Needed 4,000 times a year, this piece supports the rear end of a drone's channel-shaped side rail, where a casting on top carries a rotor arm and pulls up with 410 N acting 624 mm behind the midpoint of its two upright M6 screws. From the rail's rear end and mid-height, the screws stand at 14 and 72 mm, 14 mm in from the rail's open side, in a gap milled 54.3 mm high to a depth of 25 mm, and two M6 nuts with their screw ends reach in from the web, one at 42.5 mm and 14 mm up, the other at 23.4 mm and 13.6 mm down. Another fitting's nut begins at 87 mm, an antenna's spigot of 15.8 x 47.8 mm must enter 21 mm from the rear, and the place gets wet and dusty.

The arm's moment becomes a couple on the two screws: 410 x 0.624 / 0.058 = 4.4 kN. Screws tightened for that would draw the rail's thin flanges together, so the gap must be filled.

A 6063-T6 box extrusion, 20 x 54 mm, does this with 0.3 mm to spare. Its 2 mm side walls stand upright beside the screws and carry the clamping force from flange to flange. Being hollow, it also takes the antenna's spigot with 0.1 mm all round.

It is sawn to 84 mm, flush with the rail's end and 3 mm short of the next nut. The screw holes are 6.6 mm. Two 15 mm windows through both sides clear the web's nuts, which measure 11.5 mm over their corners. Both sets of holes are drilled in a jig before anodising.

CAD program (OpenSCAD, mm):

```openscad
/* Rail insert. Fills the rail under the casting that carries the arm, so that the arm's moment goes into both flanges close to the web.
y runs aft from the middle of the rail's length, so the rail's rear end is at y = 222; z = 0 is its mid-height, and the upright screws stand at x = 0. */

$fn = 96;

RAIL_Z = 505;
RAIL_L = 444;
LEAN = 10;
YOKE_BOLTS = [150, 208];
BOX_W = 20;
BOX_H = 54;
BOX_WALLS = [2, 3];
CARRIER_Y = [-84, 138];
SKID_D = 25;
LEG_TOP = [220, 455];
KNEE = [448, 120];
TANG_X = [7, 18];
TANG_BOLTS = [38, 72];

RAKE = atan2(KNEE[0] - LEG_TOP[0], LEG_TOP[1] - KNEE[1]);
eps = 0.1;

// Centre [y, z] of the nut window for a tang bolt at height t on the raked, leaning leg.
function nut_window(t) = [
    LEG_TOP[0] - t * sin(RAKE),
    SKID_D / 2 - RAIL_Z
        + (TANG_X[1] - 19) * sin(LEAN)
        + (LEG_TOP[1] + t * cos(RAKE)) * cos(LEAN)
];

NUT_WINDOWS = [for (t = TANG_BOLTS) nut_window(t)];

module rounded_rect(w, h, r = 1) {
    offset(r = r) square([w - 2 * r, h - 2 * r], center = true);
}

// Outline and void of the extrusion that the insert is cut from.
module box_section() {
    difference() {
        rounded_rect(BOX_W, BOX_H);
        rounded_rect(BOX_W - 2 * BOX_WALLS[0], BOX_H - 2 * BOX_WALLS[1]);
    }
}

// A length of that extrusion along y.
module box_bar(ends) {
    translate([0, ends[1], 0])
        rotate([90, 0, 0])
            linear_extrude(height = ends[1] - ends[0])
                box_section();
}

difference() {
    box_bar([CARRIER_Y[1], RAIL_L / 2]);

    for (y = YOKE_BOLTS)
        translate([0, y, 0])
            cylinder(d = 6.6, h = BOX_H + 2 * eps, center = true);

    for (p = NUT_WINDOWS)
        translate([0, p[0], p[1]])
            rotate([0, 90, 0])
                cylinder(d = 15, h = BOX_W + 2 * eps, center = true);
}
```
